This part forms the roof, back and floor of a wall-hung outdoor electrical box. Datum: centre of the front plane; depth runs backwards.

- Two side walls close the ends, flush at 140 mm either side of centre. Roof and floor are 250 mm apart outside; the wall face is 80 mm deep.
- A door seal presses on it 15 mm ahead of the front plane, along lines 109 mm above and below centre. Rain must be led round the opening, which is at least 200 mm high.
- Four M8 wall bolts, 190 x 200 mm about the centre, carry the 3.8 kg box.
- Floor entries: twelve M12 connectors with front and rear flats 10.6 mm apart, at -96 to 49 mm across in steps of 29, at depths 22 and 55. Two M20 glands at 86 across, same depths. One M16 gland at 113 across, 38.5 deep.
- Rain and sun. 4,000 a year.

The load is small: 37 N on four bolts, each bearing on the sheet's edge. I therefore use 0.8 mm DC01, laser-cut and folded with a 1 mm inside radius. Roof, back and floor are one blank with parallel folds only.

At the front, roof and floor turn inwards, run forward as a neck and end in a lip turned outwards. The lip is 6.5 mm wide, from 105.5 to 112 mm off centre, so the seal line at 109 mm lands on it. Behind it lies the gutter that leads rain aside. The opening between the necks is 211 mm high. Flanges and lips are mitred at their ends to meet those of the side walls.

The floor holes are 0.5 mm over the threads, which leaves room for a powder coat, and the connector holes keep two flats so that the connectors cannot turn. The bolt holes are 10 mm, for M8 bolts that are already fixed in the wall frame.

The model, in build123d:

```python
"""Shell. Roof, back and floor in one sheet."""

from build123d import *

WIDTH, HEIGHT, DEPTH = 280, 250, 80
SHEET, BEND = 0.8, 1
FOLD = BEND + SHEET
RIM, LIP_INSET, LIP_RISE = 19.5, 13, 15  # the gutter round the opening
WALL_HOLE, WALL_HOLES = 10, (190, 200)  # M8 bolts come from the wall brackets behind, to sealing washers and nuts inside
STRINGS = 6
PV_THREAD = 12
PV_FLATS = 10.6
PV_X, PLUS_Y, MINUS_Y = [-96 + 29 * n for n in range(STRINGS)], 22, 55
PV_PLACES = [(x, y) for y in (PLUS_Y, MINUS_Y) for x in PV_X]
OUTPUT_GLAND, OUTPUT_GLANDS = (20, 24, 21), [(86, PLUS_Y), (86, MINUS_Y)]  # thread, cap, height
EARTH_GLAND, EARTH_GLAND_AT = (16, 20, 17), (113, (PLUS_Y + MINUS_Y) / 2)
ENTRY_PLAY = 0.5  # before the coat


def gutter(half):
    """Middle line of a wall's lip, neck and front flange, as (y, distance from the centre)."""
    lip, neck = SHEET / 2 - LIP_RISE, half - RIM + SHEET / 2
    return [(lip, half - LIP_INSET), (lip, neck), (SHEET / 2, neck), (SHEET / 2, half - SHEET / 2)]


def opposite(line):
    return [(a, -b) for a, b in reversed(line)]


ROOF_LINE = gutter(HEIGHT / 2) + [(DEPTH - SHEET / 2, (HEIGHT - SHEET) / 2)]
SHELL_LINE = ROOF_LINE + opposite(ROOF_LINE)


def folded(line, thickness, radius):
    """Section of a sheet that is folded along a middle line."""
    with BuildSketch() as section:
        with BuildLine():
            FilletPolyline(*line, radius=radius + thickness / 2)
        trace(line_width=thickness)
    return section.sketch


def two_flats(diameter, flats):
    with BuildSketch() as outline:
        Circle(diameter / 2)
        Rectangle(2 * diameter, flats, mode=Mode.INTERSECT)
    return outline.sketch


def entry_holes():
    keyed = two_flats(PV_THREAD + ENTRY_PLAY, PV_FLATS + ENTRY_PLAY)
    with BuildSketch() as holes:
        with Locations(*PV_PLACES):
            add(keyed)
        with Locations(*OUTPUT_GLANDS):
            Circle((OUTPUT_GLAND[0] + ENTRY_PLAY) / 2)
        with Locations(EARTH_GLAND_AT):
            Circle((EARTH_GLAND[0] + ENTRY_PLAY) / 2)
    return holes.sketch


x, z, inner = WIDTH / 2, HEIGHT / 2, RIM - FOLD
with BuildPart() as shell:
    with BuildSketch(Plane.YZ):
        add(folded(SHELL_LINE, SHEET, BEND))
    extrude(amount=x, both=True)
    with BuildSketch(Plane.XZ):  # mitres of flanges and lips
        Polygon((x, z - FOLD), (x - FOLD, z - FOLD), (x - inner, z - inner), (x - inner, 0), (x, 0), align=None)
        mirror(about=Plane.YZ)
        mirror(about=Plane.XZ)
    extrude(amount=LIP_RISE, both=True, mode=Mode.SUBTRACT)
    with BuildSketch(Plane.XZ.offset(-DEPTH)):
        with GridLocations(*WALL_HOLES, 2, 2):
            Circle(WALL_HOLE / 2)
    extrude(amount=SHEET, mode=Mode.SUBTRACT)
    with BuildSketch(Plane.XY.offset(-z)):
        add(entry_holes())
    extrude(amount=SHEET, mode=Mode.SUBTRACT)

result = shell.part
```
